A satellite receiver looks up through a 54 mm hole in a robot's 2 mm aluminium deck, its 53.4 mm dome standing 0.8 mm above the surface, and needs a surround that guards it from cargo laid on the deck and carries its hanging screws. From the dome's centre, x forward, four M3 screws at (±10, ±39) hold the receiver from above with about 60 N in all and must not stand proud, and the deck has blind M4 nuts at (-27, ±50) and (47, ±50). It lies in sun and rain all year, close to a compass and an aerial, and 100 are needed a year.

Sun, rain, a compass and an aerial point to a weatherproof plastic: ASA, routed from 4 mm sheet. One small plate per robot does not justify a mould.

The thickness guards the dome. Its crown ends 3.2 mm below the plate's upper face, so a box laid across the plate does not touch it. The plate lies flat on the deck and needs no stiffness of its own.

The outline is 92 × 120 mm with 5 mm corners. Its middle lies 10 mm ahead of the dome, which centres it on the four M4 holes and leaves 9 to 10 mm from each hole's centre to the edges. The opening is 54 mm, in line with the deck's. The four M3 holes are countersunk to 6.8 mm, so those heads sit flush and about 2 mm of plastic stays under them for the light pull.

A closed rim would fill like a cup in rain, up to 3.2 mm over the dome's crown, and water that deep throws back much of the satellites' signal. So a slot 10 mm wide, routed through the full thickness along the centre line, drains the opening to the rear edge, the shortest way out at 9 mm. The slot clears every hole, and a box still rests across it.

CAD program (build123d, mm):

```python
"""Top plate."""

from build123d import *

SIDES = (-1, 1)
CLEAR = {3: 3.4, 4: 4.5, 5: 5.5, 6: 6.6}  # ISO 273 medium clearance holes


def corners(long, wide, about=(0, 0)):
    return [(about[0] + i * long / 2, about[1] + j * wide / 2) for i in SIDES for j in SIDES]


def sunk(plane, points, depth=0):
    """Planes at points of a face, so deep under it."""
    return [plane.offset(-depth).shift_origin(plane.from_local_coords((*p, -depth))) for p in points]


SINK_D = 6.8
GPS_OPENING = 54
PLATE_AHEAD, PLATE_L, PLATE_W, PLATE_T, PLATE_R = 10, 92, 120, 4, 5
DRAIN_W = 10  # a slot from the opening to the rear edge, which lets rain off the dome
PLATE_SCREWS = corners(74, 100, (PLATE_AHEAD, 0))
HANGER_SCREWS = corners(20, 78)

with BuildPart() as plate:
    with BuildSketch():
        with Locations((PLATE_AHEAD, 0)):
            RectangleRounded(PLATE_L, PLATE_W, PLATE_R)
        Circle(GPS_OPENING / 2, mode=Mode.SUBTRACT)
        Rectangle(PLATE_L, DRAIN_W, align=(Align.MAX, Align.CENTER), mode=Mode.SUBTRACT)
        with Locations(*PLATE_SCREWS):
            Circle(CLEAR[4] / 2, mode=Mode.SUBTRACT)
    extrude(amount=PLATE_T)
    with Locations(*sunk(Plane.XY.offset(PLATE_T), HANGER_SCREWS)):
        CounterSinkHole(CLEAR[3] / 2, SINK_D / 2, counter_sink_angle=90)

result = plate.part
```
